Each landing skid of our camera aircraft is a level aluminium tube, 12 mm outside with a 0.8 mm wall, cut square at both ends. Please design what closes those ends and serves as the foot there. The tube's axis lies 10 mm above the ground when the aircraft stands.

In a hard landing one end takes about 70 N downward and 30 N sideways. The foot has to slide over grass without catching, grip tarmac, and stay on the tube when dragged. It must go on by hand and be replaceable in the field. Expect sun, dew and 0 to 35 °C. We need 800 a year.

A foot that grips, cushions and goes on by hand points to rubber. I mould it in EPDM, which stands sun and damp.

The outside is 20 mm, so with the tube's axis 10 mm up the cap itself touches the ground. The bore is 11 mm on a 12 mm tube: the rubber stretches by 1 mm and holds without glue. It is 17 mm deep, nearly one and a half tube diameters, so a sideways drag does not lever it off.

Beyond the bore 7 mm of solid rubber covers the tube's sharp end. A 7 mm radius on the nose rides over grass, and 1.5 mm on the open rim keeps it from catching when the skid slides the other way. The wall is 4.5 mm all round. The plain round bore lets a single core pin form it and pull straight out.

The model, in FreeCAD:

```python
"""Skid cap."""

import FreeCAD as App
import Part
from FreeCAD import Vector

RUBBER_GRIP = 0.5  # a side, of rubber that is pushed over a tube
SKID_D = 12
CAP_D = 20
CAP_L = 24
CAP_DEPTH = 17
CAP_RIM = 1.5

cap = Part.makeCylinder(CAP_D / 2, CAP_L)
top = [e for e in cap.Edges if abs(e.BoundBox.ZMin - CAP_L) < 1e-3]
cap = cap.makeFillet(7, top)
bottom = [e for e in cap.Edges if abs(e.BoundBox.ZMax) < 1e-3]
cap = cap.makeFillet(CAP_RIM, bottom)
cap = cap.cut(Part.makeCylinder(SKID_D / 2 - RUBBER_GRIP, CAP_DEPTH))

result = cap
Part.show(result)
```
